A lead screw's nut moves a head through springs, which yield up to 10 either way when the head meets a hand. A part on the nut must then darken two light beams fixed to the head. A dead beam has to count as a trip too.

Datum: screw axis and the nut flange's front face, y rearward, z up.

- Flange: 48 x 28, with M3 threads at x ±8, z 10. The screw is 12 thick.
- Spring rods, 6.4 thick, pass at x ±18. Their 9 mm washers pull on this part, with up to 400 N on both together.
- Beams: along x, at z 30, y 37.5 and 50.5, in sensor slots 5 wide about x 0, with floors at z 24.5.
- Both beams are lit at rest, dark after 2 of travel and still dark at 10.
- Room: legs at x ±26, deck strip at z 42.5.

Yearly quantity: 50.

Light has to mean "free", so the beams shine through windows in a blade and movement covers them. Each window is 4 wide, which puts its edges 2 from the beam either way.

The beams are 13 apart. After 10 of travel, one comes near the other's window, but 13 - 10 - 2 = 1 of metal still covers it. The blade ends at y 62.5, 2 past the farthest place of a beam.

The part is laser cut from 1.52 sheet and bent once. A 48 x 28 plate covers the flange, an arm rises from it, and the blade turns back along the middle plane. It has 1.7 a side in the sensor slots and 1.5 over their floors. Its top, at z 40, stays 2.5 under the deck strip.

The rods pass through 6.7 holes. Each washer bears on a ring of 28 mm², so 200 / 28 = 7 MPa, which 5052-H32 carries easily.

CAD program (FreeCAD, mm):

```python
"""Cushion flag."""

from math import sin, tan

import FreeCAD as App
import Part
from FreeCAD import Vector

UP = Vector(0, 0, 1)
AFT = Vector(0, 1, 0)
FORE = Vector(0, -1, 0)
RIGHT = Vector(1, 0, 0)
SIDES = (-1, 1)
SHEET = 1.52
BEND_R = 1.6
PLATE_19 = 19.05
CLEAR = {3: 3.4, 4: 4.5, 5: 5.5}
SCREW_D = 12
NUT_BLOCK_Y = 474
NUT_BLOCK_H = 36
NUT_FLANGE = 48
NUT_FLATS = 28
NUT_FLANGE_T = 8
NUT_FACE = NUT_BLOCK_Y - PLATE_19 / 2
CUSHION_X, CUSHION_TRAVEL, CUSHION_TRIP, CUSHION_BEAM = 18, 10, 2, 6.5  # travel and trip are each way; a beam lies on each side of the nut block's middle
CUSHION_L = 24.5
CUSHION_COLLAR = 2
NUT_SEAT = NUT_FACE - CUSHION_COLLAR - CUSHION_L
NUT_HOLE = 6.7
CUSHION_FLAG_SCREWS, CUSHION_ARM_X = [(s * 8, 10) for s in SIDES], (-14, -4)
CUSHION_BLADE, CUSHION_WINDOW = (-4, 10), 4  # the blade's edges from the beams, and the windows' height
SENSOR_BEAM = 12

XZ = App.Placement(Vector(), App.Rotation(RIGHT, UP, FORE))
YZ = App.Placement(Vector(-SHEET, 0, 0), App.Rotation(AFT, UP, RIGHT))


def drilled(d, depth, mouths, out=UP):
    """Holes from mouths on a face that looks along out."""
    return [Part.makeCylinder(d / 2, depth, Vector(*m), out * -1) for m in mouths]


def outline(corners, plane):
    """A face through corners (u, v) or (u, v, radius)."""
    points = [Vector(c[0], c[1], 0) for c in corners]
    bends = []
    for i, (corner, p) in enumerate(zip(corners, points)):
        if len(corner) > 2:
            radius = corner[2]
            a = (points[i - 1] - p).normalize()
            b = (points[(i + 1) % len(points)] - p).normalize()
            angle = a.getAngle(b) / 2
            reach = radius / tan(angle)
            middle = p + (a + b).normalize() * (radius / sin(angle) - radius)
            bends.append((p + a * reach, middle, p + b * reach))
        else:
            bends.append((p, p, p))
    edges = []
    for (start, middle, end), following in zip(bends, bends[1:] + bends[:1]):
        if start != end:
            edges.append(Part.Arc(start, middle, end).toShape())
        edges.append(Part.LineSegment(end, following[0]).toShape())
    face = Part.Face(Part.Wire(edges))
    face.Placement = plane
    return face


def rounded(w, h, radius, u, v, plane):
    corners = [(-1, -1), (1, -1), (1, 1), (-1, 1)]
    return outline([(u + i * w / 2, v + j * h / 2, radius) for i, j in corners], plane)


def folded(line, plane, radius=BEND_R, thickness=SHEET):
    """The section of a bent sheet; line runs along one face, and the metal lies to its left."""
    points = [Vector(x, y, 0) for x, y in line]
    ways = [(b - a).normalize() for a, b in zip(points, points[1:])]
    near, far = [], []
    for p, a, b in zip(points, ways[:1] + ways, ways + ways[-1:]):
        q = p + Vector(-a.y - b.y, a.x + b.x, 0) * (thickness / (1 + a.dot(b)))
        turn = a.cross(b).z
        radii = [(), ()] if abs(turn) < 1e-6 else [(radius + thickness,), (radius,)][:: 1 if turn > 0 else -1]
        near.append((p.x, p.y, *radii[0]))
        far.append((q.x, q.y, *radii[1]))
    return outline(near + far[::-1], plane)


# Origin: on the screw's axis, on the nut's flange. Each of two beams shines through a window, and goes dark when the cushion yields either way
half, rise, (arm_from, arm_to) = NUT_FLANGE / 2, NUT_FLATS / 2, CUSHION_ARM_X
level, middle = NUT_BLOCK_H / 2 + SENSOR_BEAM, NUT_FLANGE_T + NUT_BLOCK_Y - NUT_SEAT
(edge, top), end = (level + z for z in CUSHION_BLADE), middle + CUSHION_BEAM + CUSHION_TRAVEL + CUSHION_TRIP

plate = outline([(-half, -rise, 6), (half, -rise, 6), (half, rise, 6), (arm_to, rise, 2), (arm_to, top), (arm_from, top), (arm_from, rise, 2), (-half, rise, 6)], XZ).extrude(FORE * SHEET)
blade = folded([(arm_from, -SHEET), (SHEET / 2, -SHEET), (SHEET / 2, end)], App.Placement(Vector(0, 0, edge), App.Rotation())).extrude(UP * (top - edge))
flag = plate.fuse(blade).removeSplitter()

cuts = [
    rounded(2 * CUSHION_TRIP, CUSHION_WINDOW, 0.5, middle + s * CUSHION_BEAM, level, YZ).extrude(RIGHT * (2 * SHEET))
    for s in SIDES
]
cuts += drilled(SCREW_D + 2, SHEET, [(0, 0, 0)], AFT)
cuts += drilled(NUT_HOLE, SHEET, [(s * CUSHION_X, 0, 0) for s in SIDES], AFT)
cuts += drilled(CLEAR[3], SHEET, [(x, 0, z) for x, z in CUSHION_FLAG_SCREWS], AFT)

result = flag.cut(cuts)
Part.show(result)
```
